Under a mower's tail, this fork carries a driven wheel and steers it ±90°. From the ground under the steering axis, the wheel is 86 mm across, 62 wide over its tyre and 72 over its hub, on a fixed 12 mm axle at z 43 with flats 10 apart from y ±37 to ±46; the pivot's 14 mm foot enters from above, its shoulder at z 107, within a 28 mm bore of a plate whose underside is at z 104. Two 5.8 mm stop pins hang from that plate to z 100.4 at radius 24, 105° to each side of +y, in line with a 1 mm deep groove, and must still work when the fork drops 3 mm. A 3 mm cable leaves the axle's right end, joins an 8.6 x 22 mm soft plug under a screwed cover and crosses the tyre to the pivot. Bumps bring the tyre 200 N upward and 120 N sideways, the motor 2 N m; everything swings within 65 mm; 100,000 yearly.

A stiff bridge with ribs and pockets, in this number, suits a die casting in A380 with its legs drawn downward. Paint protects it from wet grass.

Each leg has two cheeks, 5.6 mm thick at the root and 17 mm deep across the wheel. Bumps load the crown hardest, with about 8 N m beside the pivot. Its 4 mm plate and two ribs see 8,000/160 = 50 MPa, a third of the alloy's yield. The channel between the right leg's cheeks holds the plug, and two M3 holes take its cover. A 6 mm hole at z 92 leads the cable over the tyre.

The axle enters slots from below. Their 10.1 mm width grips the flats and takes the motor's torque, and a cross hole through each slot takes an M4 screw that keeps the axle in.

The crown's top is at z 100, and a peg on it reaches 104.6, into the groove. Dropped 3 mm, it still overlaps the stops by 1.2 mm. The pivot presses into an 11 mm long bore.

The model, in FreeCAD:

```python
"""Fork."""

import math
import FreeCAD as App
import Part
from FreeCAD import Vector

REAR_R = 43
PLATE_Z = 104
CROWN_Z, LEG_IN, LEG_OUT, FORK_TOP = 100, 37, 54, 107
AXLE_FLATS = 10
KEEPER = (43, 34.9)


def tan(degrees):
    return math.tan(math.radians(degrees))


def outline(x, y, length, width, r, z):
    """The edges of an oblong centred on x, y at height z, with corner radius r."""
    corners = [Vector(x + u * length / 2, y + v * width / 2, z) for u, v in ((-1, -1), (1, -1), (1, 1), (-1, 1))]
    edges = []
    for here, after in zip(corners, corners[1:] + corners[:1]):
        along = (after - here).normalize()
        turn = Vector(-along.y, along.x, 0)
        end = after - along * r
        edges.append(Part.LineSegment(here + along * r, end).toShape())
        if r:
            middle = end + turn * r + (along - turn) * (r / math.sqrt(2))
            edges.append(Part.Arc(end, middle, after + turn * r).toShape())
    return edges


def block(x, y, length, width, z0, z1, draft, r=0):
    """The oblong extruded from z0 to z1, narrowing by the draft; its sides are true planes and cones."""
    inset = abs(z1 - z0) * tan(draft)
    low = outline(x, y, length, width, r, z0)
    high = outline(x, y, length - 2 * inset, width - 2 * inset, r - inset if r else 0, z1)
    faces = [Part.Face(Part.Wire(low)), Part.Face(Part.Wire(high))]
    for a, b in zip(low, high):
        a0, a1 = [v.Point for v in a.Vertexes]
        b0, b1 = [v.Point for v in b.Vertexes]
        if isinstance(a.Curve, Part.Circle):
            faces.append(Part.makeLine(a0, b0).revolve(a.Curve.Center, Vector(0, 0, 1), 90))
        else:
            faces.append(Part.Face(Part.makePolygon([a0, a1, b1, b0, a0])))
    return Part.Solid(Part.Shell(faces))


def post(x, y, z0, z1, d, draft=0):
    """A round boss or hole, d across at z0, narrowing by the draft toward z1."""
    h = abs(z1 - z0)
    foot, way = Vector(x, y, z0), Vector(0, 0, math.copysign(1, z1 - z0))
    if draft:
        return Part.makeCone(d / 2, d / 2 - h * tan(draft), h, foot, way)
    return Part.makeCylinder(d / 2, h, foot, way)


def drilled(x, y, z0, z1, d):
    """A blind hole with the point of a 140 degree drill."""
    way = Vector(0, 0, math.copysign(1, z1 - z0))
    return post(x, y, z0, z1, d).fuse(Part.makeCone(d / 2, 0, d / 2 * tan(20), Vector(x, y, z1), way))


FORK_STOP_R = 24
STOP_GROOVE = 1


def tapped(x, y, z0, z1, d, core):
    """A blind tapped hole, drilled 2.5 further."""
    return post(x, y, z0, z1, d).fuse(drilled(x, y, z0, z1 + math.copysign(2.5, z1 - z0), core))


PIVOT_FOOT = CROWN_Z - 4
LEG_DRAFT, LEG_FOOT, CHEEK_X, COVER_SCREW_Z = 0.7, 28, 6.8, 84
SLEEVE_Z = 92
SLEEVE_HOLE = 6


def fork_casting():
    under_crown = CROWN_Z - 4
    top = under_crown + 1
    crown = block(0, 0, 38, 2 * LEG_OUT + 1, CROWN_Z, under_crown, 2, 3)
    pieces = [
        post(0, 0, CROWN_Z, FORK_TOP, 22.4, 2),
        post(0, FORK_STOP_R, CROWN_Z, PLATE_Z + STOP_GROOVE - 0.4, 5.6, 3),
    ]
    for s in (1, -1):
        pieces.append(block(0, s * (LEG_IN + 2), 36, 4.6, top, 60, LEG_DRAFT, 1))
        pieces.append(block(0, s * (LEG_IN + 2), 12, 4.6, top, REAR_R + 5.6, LEG_DRAFT))
        for x in (-CHEEK_X, CHEEK_X):
            pieces.append(block(x, s * (LEG_IN + LEG_OUT - 0.3) / 2, 5.6, LEG_OUT - LEG_IN + 0.3, top, LEG_FOOT, LEG_DRAFT))
        for x in (-16, 16):
            pieces.append(block(x, s * (LEG_IN + 8), 3.6, 14, top, 62, LEG_DRAFT, 1))
        pieces.append(block(s * 12, 0, 3.6, 2 * (LEG_IN + 1), top, 90, 2))
    return crown.multiFuse(pieces).removeSplitter()


def leg_face():
    """The outer face of the right leg, at the cable cover's screws; its z points outward."""
    return App.Placement(
        Vector(0, -LEG_OUT + (CROWN_Z - 3 - COVER_SCREW_Z) * tan(LEG_DRAFT), COVER_SCREW_Z),
        App.Rotation(Vector(1, 0, 0), 90 + LEG_DRAFT),
    )


holes = [
    post(0, 0, PIVOT_FOOT, FORK_TOP, 14),
    Part.makeBox(AXLE_FLATS + 0.1, 120, REAR_R + 6 - LEG_FOOT, Vector(-(AXLE_FLATS + 0.1) / 2, -60, LEG_FOOT)),
    Part.makeCylinder(SLEEVE_HOLE / 2, 6, Vector(0, -(LEG_IN - 1), SLEEVE_Z), Vector(0, -1, 0)),
]
for y in (KEEPER[0], -KEEPER[0]):
    holes.append(Part.makeCylinder(4.2 / 2, 24, Vector(-12, y, KEEPER[1]), Vector(1, 0, 0)))
for x in (-CHEEK_X, CHEEK_X):
    holes.append(tapped(x, 0, 0.1, -7, 3, 2.5).transformed(leg_face().toMatrix()))

fork = fork_casting()
for hole in holes:
    fork = fork.cut(hole)

result = fork.removeSplitter()
Part.show(result)
```
